The oil in an artificial knee's damper swells and shrinks between -15 and 90 °C, and a small tank takes up the difference, 1.2 cm³ in all. The tank is an 8 mm bore; its floor is the datum, and a plug closes it 46 mm above. A coil spring stands on the floor, 7.2 mm outside and 5.8 mm inside, and presses with 5 to 16 N; it must not be squeezed below 14 mm. What's needed is the moving wall between oil above and air below, holding 1 to 3 bar. A 1.2 mm hole in the tank's side, 5.5 mm above the floor, lets that air in and out. It moves slowly and has to follow such a weak spring without sticking. 250 a year.

1.2 cm³ in an 8 mm bore means 24 mm of travel. Friction is the danger: at the top the spring gives only 5 N, so a seal that grips would leave the oil without pressure.

I turn the piston from acetal, which slides easily and can't score the bore. The head is 7.9 mm across and 6 mm long, enough to keep it straight. One O-ring of 5.3 × 1.5 mm sits in its middle, in a groove 5.39 mm across at the bottom. That squeezes the ring by 13 percent, less than I would give a seal that stands still.

A 5 mm stem, 16 mm long, points down inside the spring. It guides the coils, and its tip meets the floor at the end of the travel, so the spring always keeps 16 mm. Stem, head and travel add up to 16 + 6 + 24 = 46 mm, the whole length of the tank.

CAD program (build123d, mm):

```python
"""Tank piston, stem down. z = 0 is the head's underside, which travels from 40 to 16 above the tank's floor; TANK_FLOOR and TANK_TOP are heights over the damper's lower pivot."""

import math
from typing import NamedTuple
from build123d import *

LEAD = 0.3
DRILL_POINT = 140
SQUEEZED, SLIDING = 0.82, 0.87  # what is left of an O-ring's cord in its groove; the knee's pistons must slide lightly
GROOVE = 1.35  # a groove's width over the cord
TANK_D = 8
TANK_FLOOR = 38.5
TANK_TOP = 84.5
TANK_STROKE = 24
TANK_FILL = 10
TANK_RING, TANK_PISTON_T, TANK_STEM, TANK_WIRE, TANK_OD, TANK_FREE = (5.3, 1.5), 6, 5, 0.7, 7.2, 50


def half_section(points):
    """Half a section through (radius, height) points; a third number is the radius of the arc that ends there."""
    points = [(0, points[0][1]), *points, (0, points[-1][1])]
    edges = []
    for a, b in zip(points, points[1:] + points[:1]):
        p, q = Vector(a[0], 0, a[1]), Vector(b[0], 0, b[1])
        if len(b) > 2:
            sag = math.copysign(abs(b[2]) - math.sqrt(b[2] ** 2 - (q - p).length ** 2 / 4), b[2])
            edges.append(Edge.make_three_point_arc(p, (p + q) / 2 + Vector((q - p).Z, 0, -(q - p).X).normalized() * sag, q))
        elif (q - p).length > 1e-6:
            edges.append(Edge.make_line(p, q))
    return Face(Wire(edges))


class Turned(NamedTuple):
    """Outline from bottom to top, holes on the axis, a bored recess from one end, inner grooves (d, from, to) and outer threads (d, pitch, from, to)."""
    outside: list
    holes: list = []
    recess: list = []
    grooves: list = []
    threads: list = []


def drill(holes):
    """Cuts holes into the piece that is being built."""
    for hole in holes:
        r = hole.d / 2
        point = r / math.tan(math.radians(DRILL_POINT / 2)) if hole.kind == "drill" else 0
        outline = {"sink": [(r + 0.5, -0.5), (max(r - 5.5, 0), min(r, 5.5))], "cone": [(r, 0), (0, hole.depth)]}.get(hole.kind, [(r, 0), (r, hole.depth), (0, hole.depth + point)])
        add(Plane(hole.at, z_dir=hole.along).location * Solid.revolve(half_section(outline), 360, Axis.Z), mode=Mode.SUBTRACT)


def turn(shape):
    """Revolves a turned shape into the piece that is being built."""
    revolve(half_section(shape.outside), Axis.Z)
    if shape.recess:
        revolve(half_section(shape.recess), Axis.Z, mode=Mode.SUBTRACT)
    for d, z0, z1 in shape.grooves:
        revolve(half_section([(d / 2, z0), (d / 2, z1)]), Axis.Z, mode=Mode.SUBTRACT)
    drill(shape.holes)


def bar(d, z0, z1, low=LEAD, high=LEAD):
    """A length of one diameter with chamfered ends."""
    return [*([(d / 2 - low, z0)] if low else []), (d / 2, z0 + low), (d / 2, z1 - high), *([(d / 2 - high, z1)] if high else [])]


def groove(d, root, middle, width):
    return [(d / 2, middle - width / 2), (root / 2, middle - width / 2), (root / 2, middle + width / 2), (d / 2, middle + width / 2)]


def ring_groove(d, bore, middle, cord, left=SQUEEZED):
    """The groove of an O-ring that seals in that bore."""
    return groove(d, bore - 2 * left * cord, middle, round(GROOVE * cord, 1))


TANK_PISTON_Z = TANK_TOP - TANK_FILL - TANK_PISTON_T
TANK_SPRING = (TANK_WIRE, TANK_OD, TANK_PISTON_Z - TANK_FLOOR, TANK_FREE)
TANK_RIM = bar(TANK_D - 0.1, 0, TANK_PISTON_T)
TANK_PISTON = Turned([*bar(TANK_STEM, TANK_STROKE - TANK_FILL - TANK_SPRING[2], 0, high=0), *TANK_RIM[:2], *ring_groove(TANK_D - 0.1, TANK_D, TANK_PISTON_T / 2, TANK_RING[1], SLIDING), *TANK_RIM[2:]])

with BuildPart() as piston:
    turn(TANK_PISTON)

result = piston.part
```
